Between a live copper lead and an earthed copper plate we need an insulator that passes heat. Both are soldered to it, one on each face.

The lead's foot is 8 mm wide and 13 mm long. A chip 6.35 mm square on top of it gives off 25 W. A second foot, with its own insulator, lies in line with the first, and the ends of the two feet are 3.6 mm apart. So the insulator may reach at most 1.8 mm past that end. To each side there is 1.7 mm free.

It must hold 2,000 V AC for a minute, under silicone gel, and drop no more than 20 K. The chip is pulsed every ten seconds for years, and the copper on both sides expands more than most insulators do. Each relay takes two, so 200,000 a year.

Heat, voltage and solder together point to a fired ceramic. 96 % alumina is the cheap one, tape cast, fired and metallised through a screen, with one land on each face.

At 0.635 mm thick, and with the heat taken straight down under the chip only, the resistance is 0.635 / (0.024 x 40) = 0.66 K/W, or 16 K at 25 W. The lead's foot spreads the heat, so the real drop is lower.

The size is 11 x 16 mm: the foot's 8 x 13 mm plus 1.5 mm of bare ceramic all round. That border is the path along the surface from live to earthed copper, and the gel covers it. It also stays inside the 1.8 mm allowed toward the next foot.

The plate is kept no longer than the border asks, because the strain in the solder grows with length. It is a plain rectangle without holes, which would start cracks.

CAD program (FreeCAD, mm):

```python
"""Insulating plate. Each lead has a plate of its own, so that no metallising runs from one to the other."""

import FreeCAD as App
import Part
from FreeCAD import Vector

CERAMIC_W = 11
CERAMIC_H = 16
CERAMIC_T = 0.635

result = Part.makeBox(CERAMIC_W, CERAMIC_H, CERAMIC_T, Vector(-CERAMIC_W / 2, -CERAMIC_H / 2, 0))
Part.show(result)
```
